- Carries the teach handle and the tool flange on a robot's last joint.
- Datum: the end face of the joint's hub, measured toward the tool.
- Hub: 50 mm across, standing 5.5 mm out of the arm's housing; eight M4 threads on a 32 mm circle, the first at 22.5°, one 3 mm dowel at 0° and 21.5 mm radius. The housing is 78 mm across, and its screw heads on a 70.5 mm circle should be hidden.
- Tool flange: its face at 39.5 mm; a 43.96 mm spigot enters by 2; four M4 screws on a 52 mm circle, the first at 22.5°, and a 4 mm dowel on the same circle at 157.5°.
- Handle: bore 60.6 mm, reaching from 1.5 to 39.5 mm, slid on from the tool's side with its leads already in place at 0, 180 and 270°, 24.5 mm down. Two M4 screws enter at 65 and 115°, 20.5 mm down.
- Inside: a 41 mm circuit board, and a harness with a 7 x 4.5 mm plug.
- 16 kg on the tool, 400 N on the handle, 92 N m of twist; 120 a year.

A cup open toward the tool holds the board and leaves the hub's screws in reach. It is turned from 6061 bar, then drilled, slotted and chromed. The hub's pilot, the bore for the flange's spigot, the dowel holes and the threads are masked first: the plating adds about 0.02 mm a side, which is all the play that the pilot has.

The outside is 60 mm to suit the handle, and the bore 44 for the flange's spigot. The 8 mm wall between them takes the flange's M4 threads in its middle and the handle's screws from the side.

The floor is 7 mm thick, with a 12 mm way for harness and plug. At the hub's end the core widens to 78 mm; its rim reaches back over the housing's screw heads and stops 0.5 mm off the face.

Since the handle arrives wired, three slots, 4 mm wide and 12.5 long, run up from the open end into 8 mm holes. The leads slide up them as the handle goes on. The slots end well below the floor, so the wall stays a closed ring near the hub.

CAD program (CadQuery, mm):

```python
"""Handle core. z = 0 is the housing's front face, and the tool lies toward -z; the hub's end face, from which the brief measures, is at z = -5.5."""

import math
import cadquery as cq

PITCH = 0.7  # M4
CLEAR = 4.5  # M4
HEAD = 4.5  # ISO 4762: head, M2.5
LEAD = 0.4  # lead-in chamfer
SLIP = 0.04  # play of a pilot
PINNED, DOWEL_LENGTHS = 0.02, {3: 8, 4: 8, 6: 10}  # a dowel: interference in one piece, and play in the other
DOWEL_PROUD = 3  # less than a joint's pilot is deep, so the pilot centres the pieces before the dowels meet their holes

NOSE_PCD = 70.5
HUB, HUB_OUT = 50, 5.5
SEAM = 7
LINK_PCD, LINK_FLOOR = 32, 7
DOWEL, DOWEL_R = 3, 21.5
NECK_D = 78
NECK_STEP = 4
CORE_D = 60
CORE_BORE = 44
HANDLE_Z = (-45, -SEAM)
TOOL_SCREW_PCD = 52
TOOL_SCREW, TOOL_SCREW_DEPTH = 4, 9.5


def polar(r, angle, z=0):
    return (r * math.cos(math.radians(angle)), r * math.sin(math.radians(angle)), z)


def broken(corners):
    """A closed outline in which each corner (r, z, size) is chamfered."""
    outline = []
    for before, here, after in zip(corners[-1:] + corners, corners, corners[1:] + corners[:1]):
        for other in (before, after) if len(here) > 2 else ():
            share = here[2] / math.dist(here[:2], other[:2])
            outline.append((here[0] + (other[0] - here[0]) * share, here[1] + (other[1] - here[1]) * share))
        outline += [here] if len(here) == 2 else []
    return outline


def radial_hole(angle, z, d, depth):
    """A hole from the core's outside toward its axis."""
    plane = cq.Plane(origin=polar(CORE_D / 2, angle, z), xDir=(0, 0, 1), normal=polar(-1, angle))
    return cq.Workplane(plane).circle(d / 2).extrude(depth)


HANDLE_MID = sum(HANDLE_Z) / 2
LEAD_WAYS, LEAD_WAYS_Z = (0, 180, 270), HANDLE_MID - 4  # to the grips and the camera
CORE_WAY, LEAD_SLOT = 12, (4, 12.5)  # for the harness; and width and length of the slots up which the handle's leads slide as it goes on
HANDLE_SCREWS = (65, 115)
FLANGE_DOWEL = polar(TOOL_SCREW_PCD / 2, 157.5, HANDLE_Z[0])

bottom = HANDLE_Z[0]
pilot, seat = (HUB + SLIP) / 2, HUB_OUT + LINK_FLOOR
# the core's rim toward the housing: a skirt that hides the housing's screw heads, 0.5 off its front face
inner = (NOSE_PCD + HEAD) / 2 + 0.4
outline = [
    (CORE_WAY / 2, -HUB_OUT, 1),
    (pilot, -HUB_OUT),
    (pilot, -HUB_OUT + NECK_STEP, LEAD),
    (inner, -HUB_OUT + NECK_STEP),
    (inner, -0.5),
    (NECK_D / 2, -0.5, 0.3),
    (NECK_D / 2, -SEAM, 0.3),
    (CORE_D / 2, -SEAM),
    (CORE_D / 2, bottom, LEAD),
    (CORE_BORE / 2, bottom, LEAD),
    (CORE_BORE / 2, -seat),
    (CORE_WAY / 2, -seat, 1),
]
core = cq.Workplane("XZ").polyline(broken(outline)).close().revolve(360, (0, 0), (0, 1))

# screw holes and dowel hole on the output hub
core = core.cut(
    cq.Workplane("XY", origin=(0, 0, -HUB_OUT))
    .polarArray(LINK_PCD / 2, 22.5, 360, 8)
    .circle(CLEAR / 2)
    .extrude(-LINK_FLOOR)
)
r, depth = (DOWEL + PINNED) / 2, DOWEL_PROUD + 1
core = core.cut(
    cq.Workplane("XZ", origin=(DOWEL_R, 0, -HUB_OUT))
    .polyline([(0, 0), (r + LEAD, 0), (r, -LEAD), (r, -depth), (0, -depth)])
    .close()
    .revolve(360, (0, 0), (0, 1))
)

# tool flange: a blind thread has its core hole three pitches deeper
for d, depth in (
    (TOOL_SCREW, TOOL_SCREW_DEPTH),
    (TOOL_SCREW - PITCH, TOOL_SCREW_DEPTH + 3 * PITCH),
):
    core = core.cut(
        cq.Workplane("XY", origin=(0, 0, bottom))
        .polarArray(TOOL_SCREW_PCD / 2, 22.5, 360, 4)
        .circle(d / 2)
        .extrude(depth)
    )
core = core.cut(
    cq.Workplane("XY", origin=FLANGE_DOWEL)
    .circle((4 - PINNED) / 2)
    .extrude(DOWEL_LENGTHS[4] - DOWEL_PROUD + 0.5)
)

wall = (CORE_D - CORE_BORE) / 2 + 1
for a in HANDLE_SCREWS:
    core = core.cut(radial_hole(a, HANDLE_MID, 4, wall))
for a in LEAD_WAYS:
    core = core.cut(radial_hole(a, LEAD_WAYS_Z, 8, wall))

for a in LEAD_WAYS:
    slot = (
        cq.Workplane("XY", origin=(0, 0, bottom))
        .center((CORE_D + CORE_BORE) / 4, 0)
        .rect((CORE_D - CORE_BORE) / 2 * 2, LEAD_SLOT[0])
        .extrude(LEAD_SLOT[1])
    )
    core = core.cut(slot.rotate((0, 0, 0), (0, 0, 1), a))

result = core
```
